Treats fall from a bowl to an outlet in the nose of a pet robot, through a chute made in two halves that meet at y 0. You design the left half (y negative). Datum: the floor under the wheel axle; x aft, z up, mm.

The bowl's spout, 25 inside and 28.3 outside, ends at x -3, z 68. It comes down from above as the housing closes, unseen. The outlet is a hole in the shell's floor at z 14, from x -68.5 to -39 and 37 wide. That floor is flat only within an oval round x 5, 118 long and 78 wide; outside it the floor rises, at 27° toward the nose, so the hole's front edge lies at z 21. A screw post for a 2.9 screw stands at (-22, -21.5), top at z 31.

Keep clear of a camera board whose lower edge is at x -38, z 46, of motor terminals at y -15 near x 0, z 45, and of a speaker 36 across round x -1.5, up to z 21.5.

Treats are dry: balls to 16 mm, cubes to 12 mm. They must slide by their own weight. 30,000 a year.

A 12 mm cube measures 20.8 mm across its corners, so a 25 mm bore passes it in any pose. The bore drops straight, bends on an 18 mm radius and runs on at 33°. Its floor falls at 31°, where treats slide if their friction is under 0.60. Toward the outlet it flattens to an oval about 35 wide and 21 high. That fits the hole and keeps the top under the camera board.

The top flares at 31° into a bell, which finds the spout as the housing closes. The lower end is cut to follow the shell's floor, just clear of it.

No core could leave this bend in a closed tube. Split in its middle plane, each half is an open trough that a simple ABS injection mould forms. The wall is 2 mm.

Two pegs, 2 mm across and 2.5 long, place this half on the other for gluing. One 2 mm ear rests on the post. Its slot is open outward, so it needs no slide and forgives small errors.

The model, in build123d:

```python
"""Left chute half."""

import math
from build123d import *

DRAFT = 1.0
RIB_DRAFT = 0.6
SHUT_OFF = 3
LOWER_WALL = 3  # the lower shell carries the bearings and takes the knocks
CLEAR = 3.3
BELLY_Z = 11
BELLY_X = 5
BELLY_LONG = 60
BELLY_WIDE = 39.5
BELLY_SLOPE = 0.51
BELLY_R = 12
EAR_T = 2
TRAY_X = 24
DROP_R = 27
CHUTE_X, CHUTE_TOP, CHUTE_BORE, CHUTE_WALL, CHUTE_SLOPE, CHUTE_BEND = TRAY_X - DROP_R, 70.5, 25, 2, 33, 18
BELL_H, BELL_FLARE = 7, 31  # finds the bowl's spout as the housing closes
CHUTE_EAR, CHUTE_LUG_D, PEG_D, PEG_L = (-22, 21.5, 31), 5, 2, 2.5
MOUTH_X, MOUTH_Z, MOUTH_H, MOUTH_W = -57.5, 14.7, 20.4, 36
CUT, KEEP = Mode.SUBTRACT, Mode.INTERSECT


def tan(degrees):
    return math.tan(math.radians(degrees))


def polar(r, degrees):
    return r * math.cos(math.radians(degrees)), r * math.sin(math.radians(degrees))


def post(d, tip, root, at=(0, 0), draft=RIB_DRAFT):
    """A round post along z, d across at its tip and drafted toward its root; a negative draft gives a core pin, d across at its mouth."""
    length = abs(root - tip)
    return Solid.make_cone(d / 2, d / 2 + length * tan(draft), length, Plane((*at, tip), z_dir=(0, 0, root - tip)))


def rib(long, wide, tip, root, at=(0, 0), draft=RIB_DRAFT):
    """A drafted rib along z, long (x) by wide (y) at its tip."""
    grow = 2 * abs(root - tip) * tan(draft)
    return Solid.make_loft([Wire.make_rect(long + g, wide + g, Plane((*at, z))) for g, z in ((0, tip), (grow, root))], ruled=True)


def turned(*points):
    """A body of revolution about z through (radius, z) points."""
    return Solid.revolve(Face(Wire.make_polygon([(r, 0, z) for r, z in points])), 360, Axis.Z)


def across(plane, shape):
    """A feature that is drawn along z, laid along another plane's normal."""
    return shape.moved(plane.location)


def over_belly(inset=0.0):
    """All that lies over the belly: a flat oval and a sloping rim."""
    z, flat, reach = BELLY_Z + inset, BELLY_LONG - inset / 3, 165
    with BuildPart() as bowl:
        with BuildSketch(Plane.YZ) as section:
            Polygon((0, z), (flat, z), (reach, z + (reach - flat) * BELLY_SLOPE), (reach, 150), (0, 150), align=None)
            fillet(section.vertices().group_by(Axis.Y)[0].sort_by(Axis.X)[-1], BELLY_R - inset)
        revolve(axis=Axis.Z)
        scale(by=(1, BELLY_WIDE / BELLY_LONG, 1), about=(0, 0, 0))
    return bowl.solid().moved(Location((BELLY_X, 0, 0)))


def chute_spine():
    """Where the chute's bend starts and ends, and the way that it then runs."""
    run, fall = polar(1, CHUTE_SLOPE)
    way, corner = Vector(-run, 0, -fall), Vector(CHUTE_X, 0, MOUTH_Z + (CHUTE_X - MOUTH_X) * tan(CHUTE_SLOPE))
    lead = CHUTE_BEND * tan((90 - CHUTE_SLOPE) / 2)
    return corner + Vector(0, 0, lead), corner + way * lead, way


def chute_spout(grow):
    """The chute's straight end, which flattens from round to oval and runs on past the mouth."""
    _, start, way = chute_spine()
    with BuildPart() as spout:
        with BuildSketch(Plane(start, x_dir=(0, 1, 0), z_dir=way)):
            Circle(CHUTE_BORE / 2 + grow)
        with BuildSketch(Plane(Vector(MOUTH_X, 0, MOUTH_Z) + way * 10, x_dir=(0, 1, 0), z_dir=way)):
            Ellipse(MOUTH_W / 2 + grow, MOUTH_H / 2 + grow)
        loft(ruled=True)
    return spout.solid()


def chute_tube(grow, past=0.0):
    start, end, way = chute_spine()
    r = CHUTE_BORE / 2 + grow
    with BuildPart() as tube:
        with BuildSketch(Plane(start, x_dir=(0, 1, 0), z_dir=(0, 0, -1))):
            Circle(r)
        revolve(axis=Axis(start - Vector(CHUTE_BEND, 0, 0), (0, 1, 0)), revolution_arc=90 - CHUTE_SLOPE)
        with Locations((CHUTE_X, 0)):
            neck, top = CHUTE_TOP - BELL_H - grow * tan(BELL_FLARE / 2), CHUTE_TOP + past
            add(turned((0, start.Z), (r, start.Z), (r, neck), (r + (top - neck) * tan(BELL_FLARE), top), (0, top)))
        add(chute_spout(grow))
    return tube.solid()


def chute_lugs():
    """Where the halves are pegged together: over the slope, and behind the bend."""
    start, end, way = chute_spine()
    off = CHUTE_BORE / 2 + CHUTE_WALL + 1.6
    upper = end + way * 8 + Vector(way.Z, 0, -way.X) * (off - 0.3)
    return [(upper.X, upper.Z), (CHUTE_X + off - 0.3, start.Z - 4)]


def chute_top(side):
    return Plane((0, 0, CHUTE_TOP - 0.02), z_dir=(0, -side * tan(SHUT_OFF), -1))


side = -1

ear_x, ear_y, ear_z = CHUTE_EAR
seam = Plane((0, 0, 0), x_dir=(1, 0, 0), z_dir=(0, side, 0))
with BuildPart() as half:
    add(chute_tube(CHUTE_WALL))
    add([across(seam, post(CHUTE_LUG_D, 4, -1, (x, -side * z))) for x, z in chute_lugs()])
    add(across(seam, rib(8, EAR_T, ear_y + 4, 3, (ear_x, -side * (ear_z + EAR_T / 2 + 0.04)))))
    add(chute_tube(0, 1), mode=CUT)
    split(bisect_by=seam)
    split(bisect_by=chute_top(side))
    add(over_belly(LOWER_WALL + 0.3), mode=KEEP)  # the mouth follows the floor, and is clear of it
    split(bisect_by=Plane((0, 0, BELLY_Z + LOWER_WALL + 0.35), z_dir=(0, -side * tan(1.5 * DRAFT), 1)))
    with BuildSketch(Plane.XY.offset(ear_z - 1)):
        with Locations((ear_x, side * (ear_y + 3))):
            SlotCenterToCenter(6, CLEAR, rotation=90)
    extrude(amount=EAR_T + 2, mode=CUT)
    with BuildSketch(Plane.XZ):
        with Locations(chute_lugs()):
            Circle(PEG_D / 2 + 0.1 * (side > 0))
    extrude(amount=PEG_L + 0.4 * (side > 0), dir=(0, 1, 0), mode=CUT if side > 0 else Mode.ADD)

result = half.part
```
